- Body of an X-ray detector: panel below, electronics above, sealed covers at both ends. 30 a year.
- Datum: centre of the lower rim, z up.
- Up to z 48 it passes an opening of x ±101.5, y ±83.5.
- Two sliders carry its 4.5 kg: M5 screws at x -8 and 28, z 59.3, on faces at y ±82.
- Panel stack, 172 × 138 mm, hangs from a seat at z 66 by M3 screws at (±60, ±42). Its 8 W chip, 23 mm square at (-4, 18), tops out at z 35.9.
- Above, on 8 mm M3 spacers: control board 110 × 136 mm at (-33, 0), with holes at x ±46, y 0 and ±60 from its middle; computer 56 × 85 mm at (55, 0), 6 W, with holes at (±24.5, ±29) from its middle.
- Sockets at z 123: 12 mm at y 49, 30 and -14 on the left and -46 on the right; 16 mm power socket at y -38, left, its flange held by four M3 screws on a 21 mm square.
- Rain, -30 to 45 °C.

Two rooms, one sealed shell and a heat path in a single piece suggest milling from a 6061 billet; thirty a year would not repay a casting mould. The outside is 198 × 164 mm, which leaves 2.5 and 1.5 mm in the opening. Walls are 4 mm.

A 4 mm floor from z 66 to 70 carries the panel below and the boards above. A slot through it passes their cables. Two bosses take heat into the floor: one reaches down to z 37.4 over the chip, the other rises to z 76.5 under the computer. Each leaves 1.5 mm for a soft 2 mm thermal pad.

The slider screws would pierce a 4 mm wall, so pads inside thicken it to 14.5 mm and their holes stay blind. The power socket's four screw holes do go through the wall, so their screws are set in sealant. The cover screws get bosses on the walls. Ears 10 mm thick at the top take more lid screws outside the seal.

Inner corners of 8.5 mm radius let a stout cutter reach the bottom of each room.

The model, in CadQuery:

```python
"""Detector housing."""

import math
import cadquery as cq

PIPE_R = 610
WHEEL_D = 100
AXLE_X = 175
BITE = 0.03
AXLE_Z = math.sqrt((PIPE_R + WHEEL_D / 2 - BITE) ** 2 - AXLE_X**2)
DRIVE_TOP = 61.5
SOCKET_HOLE = 12.1
DECK_Z, DECK_T = AXLE_Z + DRIVE_TOP, 7.94
DECK_TOP = DECK_Z + DECK_T
POST_X = 10
HAND_SCREW_Z = 16
SLIDER_PITCH = 36
BOX_X, BOX_Y, BOX_WALL, BOX_CORNER = 99, 82, 4, 8.5
STAND_OFF = 44.5  # from the pipe under test to the lower cover
BASE_T = 8
HOUSING_H = 138.5
BOX_Z = PIPE_R + STAND_OFF + BASE_T
FLOOR_Z, FLOOR_T = 66, 4  # the floor between panel and electronics
PAD_H, PAD_IN = 16, 10.5  # keeps the holes of the slider screws blind
FLOOR_TOP = FLOOR_Z + FLOOR_T
BOSS_IN, BOSS_HALF = 8, 4
LID_SCREWS = [(x, y) for x in (-33, 33) for y in (-76, 76)]
BASE_SCREWS = [(x, y) for x in (-70, 70) for y in (-76, 76)] + [(-93, 0), (93, 0)]
EAR_OUT = 11
EAR_FROM = 60
EAR_HALF = 5.5
EAR_T = 10
EAR_SCREWS = [(x, y) for x in (-105, 105) for y in (-77, 77)]
EAR_HOLES = [(x, y) for x in (-104.5, 104.5) for y in (-65, 0, 65)]
SOCKET_Z, LEFT_SOCKETS, RIGHT_SOCKET, POWER_SOCKET = 123, (49, 30, -14), -46, -38
POWER_PITCH = 21
POWER_HOLE = 16.5
PANEL = (172, 138, 20)
SHIELD_T = 2
CARRIER_T = 1.9
CARRIER_Z = PANEL[2] + SHIELD_T
CARRIER_SCREWS = [(x, y) for x in (-60, 60) for y in (-42, 42)]
STANDOFF_H = 8
BOARD_AT = (-33, 0)
BOARD_HOLES = [(x, y) for x in (-46, 46) for y in (-60, 0, 60)]
PROCESSOR_AT, PROCESSOR_HOLES = (55, 0), [(x, y) for x in (-24.5, 24.5) for y in (-29, 29)]
FLOOR_SLOT_AT, FLOOR_SLOT = (55, -60), (36, 18)
CHIP_AT = (-4, 18)
CHIP_H = 4
CHIP_BOSS = (26, 26)
PROCESSOR_BOSS = (36, 40)
HEAT_GAP = 1.5
UP, DOWN = (0, 0, 1), (0, 0, -1)
COARSE = {3: 0.5, 4: 0.7, 5: 0.8, 6: 1, 10: 1.5}
CLEARANCE = {3: 3.4, 4: 4.5, 5: 5.5, 6: 6.6}
POINT = 0.3  # height of a drill's point over its diameter


def on(z, points):
    return [(x, y, z) for x, y in points]


def drilled(d, depth, z, points):
    """Plain holes down from the height z."""
    return cq.Workplane(origin=(0, 0, z)).pushPoints(points).circle(d / 2).extrude(-depth)


def tapped_blind(size, depth, at, along):
    """Blind threads, each with its core hole and drill point."""
    r, core = size / 2, (size - COARSE[size]) / 2
    end = depth + 3 * COARSE[size]
    hole = (
        cq.Workplane("XZ")
        .polyline([(0, 0), (r, 0), (r, depth), (core, depth), (core, end), (0, end + 2 * POINT * core)])
        .close()
        .revolve(360, (0, 0), (0, 1))
        .val()
    )
    return cq.Workplane().newObject([hole.moved(cq.Location(cq.Plane(p, None, along))) for p in at])


def box_room(screws, height):
    """The inside of the box, with a boss on the wall for each screw."""
    room = (
        cq.Workplane()
        .box(2 * (BOX_X - BOX_WALL), 2 * (BOX_Y - BOX_WALL), height, centered=(True, True, False))
        .edges("|Z")
        .fillet(BOX_CORNER)
    )
    for x, y in screws:
        room = room.cut(wall_boss(x, y, BOSS_HALF, height))
    return room


def wall_boss(x, y, half, height, inward=BOSS_IN):
    foot, run = half + inward, 4
    boss = (
        cq.Workplane()
        .polyline([
            (-foot - run, 1), (-foot - run, 0), (-foot, 0), (-half, -inward),
            (half, -inward), (foot, 0), (foot + run, 0), (foot + run, 1),
        ])
        .close()
        .extrude(height)
        .edges("|Z and <Y")
        .fillet(4)
        .edges("|Z")
        .filter(lambda e: abs(abs(e.Center().x) - foot) < 1e-4 and abs(e.Center().y) < 1e-4)
        .fillet(BOX_CORNER)
    )
    if abs(y) > BOX_Y - 10:
        angle, place = (0 if y > 0 else 180), (x, math.copysign(BOX_Y - BOX_WALL, y), 0)
    else:
        angle, place = (-90 if x > 0 else 90), (math.copysign(BOX_X - BOX_WALL, x), y, 0)
    return boss.rotate((0, 0, 0), (0, 0, 1), angle).translate(place)


SLIDER_BOX_Z = DECK_TOP + HAND_SCREW_Z - BOX_Z
READOUT_Z = CARRIER_Z + CARRIER_T + STANDOFF_H
CHIP_BOSS_Z, PROCESSOR_BOSS_Z = READOUT_Z + CHIP_H + HEAT_GAP, FLOOR_TOP + STANDOFF_H - HEAT_GAP
BOARD_POSTS = [(BOARD_AT[0] + x, BOARD_AT[1] + y) for x, y in BOARD_HOLES]
PROCESSOR_POSTS = [(PROCESSOR_AT[0] + x, PROCESSOR_AT[1] + y) for x, y in PROCESSOR_HOLES]


def make_detector_housing():
    housing = cq.Workplane().box(2 * BOX_X, 2 * BOX_Y, HOUSING_H, centered=(True, True, False))
    for y0, y1 in ((-BOX_Y, -EAR_FROM), (-EAR_HALF, EAR_HALF), (EAR_FROM, BOX_Y)):
        ear = (
            cq.Workplane(origin=(0, (y0 + y1) / 2, HOUSING_H))
            .rect(2 * (BOX_X + EAR_OUT), y1 - y0)
            .extrude(-EAR_T)
        )
        housing = housing.union(ear)

    housing = housing.cut(box_room(LID_SCREWS, HOUSING_H).translate((0, 0, FLOOR_TOP)))
    housing = housing.cut(box_room(BASE_SCREWS, FLOOR_Z))

    for y in (-BOX_Y, BOX_Y):
        pad = wall_boss(POST_X, y, SLIDER_PITCH / 2 + 6, PAD_H, PAD_IN)
        housing = housing.union(pad.translate((0, 0, FLOOR_Z - PAD_H)))

    for at, size, root, face in (
        (CHIP_AT, CHIP_BOSS, FLOOR_Z, CHIP_BOSS_Z),
        (PROCESSOR_AT, PROCESSOR_BOSS, FLOOR_TOP, PROCESSOR_BOSS_Z),
    ):
        boss = cq.Workplane(origin=(*at, root)).rect(*size).extrude(face - root).edges("|Z").fillet(3)
        housing = housing.union(boss)

    housing = housing.cut(cq.Workplane(origin=(*FLOOR_SLOT_AT, FLOOR_Z)).slot2D(*FLOOR_SLOT).extrude(FLOOR_T))

    # lid, ears, floor and base
    housing = (
        housing.cut(tapped_blind(3, 8, on(HOUSING_H, LID_SCREWS), DOWN))
        .cut(drilled(3, EAR_T, HOUSING_H, EAR_SCREWS))
        .cut(drilled(CLEARANCE[3], EAR_T, HOUSING_H, EAR_HOLES))
        .cut(drilled(3, FLOOR_T, FLOOR_TOP, BOARD_POSTS + PROCESSOR_POSTS))
        .cut(drilled(CLEARANCE[3], FLOOR_T, FLOOR_TOP, CARRIER_SCREWS))
        .cut(tapped_blind(3, 9, on(0, BASE_SCREWS), UP))
    )

    # sockets
    left = cq.Workplane("YZ", origin=(-BOX_X, 0, 0))
    right = cq.Workplane("YZ", origin=(BOX_X, 0, 0))
    power = cq.Workplane("YZ", origin=(-BOX_X, POWER_SOCKET, SOCKET_Z))
    housing = (
        housing.cut(left.pushPoints([(y, SOCKET_Z) for y in LEFT_SOCKETS]).circle(SOCKET_HOLE / 2).extrude(BOX_WALL))
        .cut(power.circle(POWER_HOLE / 2).extrude(BOX_WALL))
        .cut(
            cq.Workplane("YZ", origin=(-BOX_X, POWER_SOCKET, SOCKET_Z))
            .rarray(POWER_PITCH, POWER_PITCH, 2, 2)
            .circle(3 / 2)
            .extrude(BOX_WALL)
        )
        .cut(right.pushPoints([(RIGHT_SOCKET, SOCKET_Z)]).circle(SOCKET_HOLE / 2).extrude(-BOX_WALL))
    )

    # slider screws
    for s in (-1, 1):
        at = [(POST_X + k * SLIDER_PITCH / 2, s * BOX_Y, SLIDER_BOX_Z) for k in (-1, 1)]
        housing = housing.cut(tapped_blind(5, 9, at, (0, -s, 0)))
    return housing


result = make_detector_housing()
```
